- Holds a red and a black high-current plug on a drone's rear leg, where the leads from the power board join those to the battery's own plug. 2,400 a year.
- The leg is a carbon tube, 18 mm across, and must not be drilled.
- A strap closes round the leg's far side. It takes two 2.9 x 16 tapping screws, level with the holder's middle and 12 mm to each side of the leg's axis.
- The plugs lie across the leg. Each has a neck 10.6 mm across and 24.2 long between shoulders of 12.2.
- Plugs go in and out by hand, without tools, and must not shake loose.
- Red and black must stay well apart.
- Outdoors, 0 to 45 °C, farm chemicals.

The plugs should snap in, so the holder needs some spring; I mould it in glass-filled nylon. It is a half shell on the leg, with 3.1 mm holes for the two screws.

Two open bores stand 17.5 mm out from the leg's axis. They are 23.4 mm long at their axis, since the stands' ends are drafted, so the plugs' shoulders keep them from sliding endways by more than 0.8 mm. Each bore is 11.2 mm at its wide end and narrows by its draft, so one slide forms both.

Their mouths are 10.3 mm or less. A 10.6 neck has to spread them by at least 0.3 mm, and the arms hold it afterwards. The mouths face up and down the leg, away from each other, so either plug comes out alone.

The bores lie 23 mm apart, which leaves 10.8 mm between the plugs' shoulders. This gap also gives a screwdriver its way to the screws. Notches from the leg's side thin the thick stands.

The part in build123d (millimetres):

```python
"""Plug holder."""

import math
from build123d import *

DRAFT = 1  # mouldings
SHUT_DRAFT = 3  # faces on which a mould's halves shut
SPLIT = 0.3  # each half of a clamp stops so far short of the middle
LEG_D = 18
BRACKET_SCREWS = (8, 12)
BRACKET_EAR = 6.5
HOLDER_PLUGS = 11.5
HOLDER_OUT = 17.5
HOLDER_HALF = 12
HOLDER_MOUTH = 10.3
BULLET_D = 11


def tan(angle):
    return math.tan(math.radians(angle))


def inset(outline, by):
    """An anticlockwise outline with every side moved inward."""
    corners = []
    for before, corner, after in zip(outline[-1:] + outline[:-1], outline, outline[1:] + outline[:1]):
        a, b = (Vector(corner) - Vector(before)).normalized(), (Vector(after) - Vector(corner)).normalized()
        shift = Vector(-a.Y - b.Y, a.X + b.X) * (by / (1 + a.dot(b)))
        corners.append((corner[0] + shift.X, corner[1] + shift.Y))
    return corners


def stack(*levels):
    """A solid with flat sides through (outline, z) levels."""
    rings = [[(x, y, z) for x, y in outline] for outline, z in levels]
    sides = [[a[k - 1], a[k], b[k], b[k - 1]] for a, b in zip(rings, rings[1:]) for k in range(len(a))]
    return Solid(Shell([Face(Wire.make_polygon(corners)) for corners in (rings[0], rings[-1], *sides)])).fix()


def prism(outline, z0, z1, draft=0):
    """An anticlockwise outline drawn from z0 to z1, narrowing by the draft."""
    return stack((outline, z0), (inset(outline, abs(z1 - z0) * tan(draft)), z1))


def block(x0, x1, y0, y1, z0, z1, draft=0):
    return prism([(x0, y0), (x1, y0), (x1, y1), (x0, y1)], z0, z1, draft)


def rod(d, start, end, draft=0):
    """A round bar or bore of diameter d at its start, narrowing by the draft."""
    way = Vector(end) - Vector(start)
    plane = Plane(start, z_dir=way)
    return Solid.make_cone(d / 2, d / 2 - way.length * tan(draft), way.length, plane) if draft else Solid.make_cylinder(d / 2, way.length, plane)


def peg(d, z0, z1, draft=0, at=(0, 0)):
    return rod(d, (*at, z0), (*at, z1), draft)


def corners(x, y):
    return [(-x, -y), (x, -y), (x, y), (-x, y)]


def half_barrel(d, length, draft):
    """The upper half of a barrel along X, with drafted ends."""
    return rod(d, (-length / 2, 0, 0), (length / 2, 0, 0)) & block(-length / 2, length / 2, -d, d, SPLIT, d, draft)


def ears(spots, d, height, draft):
    """Screw bosses on a half clamp, each with its web to the barrel."""
    return [s for x, y in spots for s in (peg(d, SPLIT, height, draft, (x, y)), block(x - d / 4, x + d / 4, *sorted((y / 3, y)), SPLIT, height - 1, draft))]


def leg_bore():
    return rod(LEG_D, (-60, 0, 0), (60, 0, 0))


def leg_cap(length, spots, hole_d):
    with BuildPart() as cap:
        add(half_barrel(LEG_D + 5, length, DRAFT))
        add(ears(spots, 7.5, BRACKET_EAR + 2, DRAFT))
        add([peg(6.2, 20, BRACKET_EAR + 2, DRAFT, spot) for spot in spots], mode=Mode.SUBTRACT)
        add([leg_bore(), *(peg(hole_d + 0.1, SPLIT, 10, 0.5, spot) for spot in spots)], mode=Mode.SUBTRACT)
    return cap.part


HOLDER_SCREWS = [(0, -BRACKET_SCREWS[1]), (0, BRACKET_SCREWS[1])]


def holder_bores():
    """Each opens along the leg through a narrower mouth, and its plug snaps in."""
    mouths = [prism([(x - 6, -HOLDER_MOUTH / 2), (x + 6, -HOLDER_MOUTH / 2), (x + 6, HOLDER_MOUTH / 2), (x - 6, HOLDER_MOUTH / 2)], -HOLDER_HALF - 1, HOLDER_HALF + 1, 0.5)
              for x in (-HOLDER_PLUGS - 6, HOLDER_PLUGS + 6)]
    return [*(rod(BULLET_D + 0.2, (x, HOLDER_HALF + 1, HOLDER_OUT), (x, -HOLDER_HALF - 1, HOLDER_OUT), 0.5) for x in (-HOLDER_PLUGS, HOLDER_PLUGS)),
            *(mouth.moved(Pos(0, 0, HOLDER_OUT) * Plane.XZ.location) for mouth in mouths)]


def holder_notches():
    ends = [block(*sorted((side * (HOLDER_PLUGS + 0.2), side * 30)), -20, 20, 0, HOLDER_OUT - 7.4, SHUT_DRAFT) for side in (-1, 1)]
    return ends + [block(x - 2, x + 2, y - 3, y + 3, 0, 10, DRAFT) for x, y in corners(7.6, 7)]


with BuildPart() as holder:
    add(leg_cap(2 * HOLDER_PLUGS, HOLDER_SCREWS, 3.1))
    for x in (-HOLDER_PLUGS, HOLDER_PLUGS):
        stand = block(x - 7.8, x + 7.8, -HOLDER_HALF, HOLDER_HALF, SPLIT, 30, DRAFT)
        add(stand & (rod(14.8, (x, -20, HOLDER_OUT), (x, 20, HOLDER_OUT)) + block(x - 9, x + 9, -20, 20, 0, HOLDER_OUT)))
    add([leg_bore(), *holder_bores(), *holder_notches()], mode=Mode.SUBTRACT)

result = holder.part
```
